- Tail of a plush toy mouse that runs on the floor: white, slender, gently curved. It must bend when trodden on and must not drag.
- Datum: the point on the hole's level axis that is level with the rearmost line of the plush, 6.5 mm above the floor.
- Hole: 2.5 mm, closed all round, through plush and an ABS shell whose inner face is about 2.8 mm in.
- Chassis notch below the hole, inside: 6.0 mm wide, floor 3.0 mm under the axis.
- A switch housing stands 4.9 mm in.
- Outside length: 40 mm at most.
- Pull: 70 N outward. The tail must not come off or turn over.
- One per mouse, 200,000 a year.

TPU bends underfoot and springs back, and it is strong enough to be pulled. The tail is moulded in one piece, parted on its plane of symmetry.

It is threaded through from inside, so the shell holds it without glue. A flange 5.6 mm across and 1.8 mm thick stops behind the 2.5 mm hole; on its 23 mm² of bearing, 70 N makes 3.0 MPa. It ends 4.8 mm in, just short of the switch housing. The flange's lower half is square and stands in the notch with 0.2 mm of play, which keeps the curve upright.

Outside, the tail runs 28 mm and tapers from 2.4 to 1.5 mm. The root carries 70 / 4.52 = 15 MPa. Pulled at the very tip it would see 40 MPa, close to what TPU breaks at, so that case must be tested.

The part in CadQuery (millimetres):

```python
"""Tail. The brief's datum is at (-22, 0, 6.5); +x points into the mouse, and z = 0 is the floor."""

import cadquery as cq

TAIL_Z, TAIL_ROOT_D, TAIL_TIP_D = 6.5, 2.4, 1.5
TAIL_PATH = [(-22, TAIL_Z), (-31, 7.2), (-41, 7.3), (-50, 6.2)]
TAIL_FLANGE_X, TAIL_FLANGE_D, TAIL_FLANGE_T = -19, 5.6, 1.8  # bears all round inside the shell

path = cq.Edge.makeSpline(
    [cq.Vector(x, 0, z) for x, z in TAIL_PATH],
    tangents=[cq.Vector(-1, 0, 0), cq.Vector(-1, 0, -0.2)],
)
sections = []
for k in range(9):
    plane = cq.Plane(origin=path.positionAt(k / 8), xDir=(0, 1, 0), normal=path.tangentAt(k / 8))
    radius = (TAIL_ROOT_D + (TAIL_TIP_D - TAIL_ROOT_D) * k / 8) / 2
    sections.append(cq.Workplane(plane).circle(radius).val())

tail = (
    cq.Workplane("YZ")
    .newObject([cq.Solid.makeLoft(sections)])
    .faces("<X").edges().fillet(TAIL_TIP_D * 0.4)
    .faces(">X").wires().toPending()
    .extrude(TAIL_FLANGE_X - TAIL_PATH[0][0])
)

r = TAIL_FLANGE_D / 2
flange = (
    cq.Workplane("YZ", origin=(TAIL_FLANGE_X, 0, TAIL_Z))
    .moveTo(-r, 0)
    .lineTo(-r, -r)  # its square foot stands in the chassis's notch
    .lineTo(r, -r)
    .lineTo(r, 0)
    .threePointArc((0, r), (-r, 0))
    .close()
    .extrude(TAIL_FLANGE_T)
)

result = tail.union(flange)
```
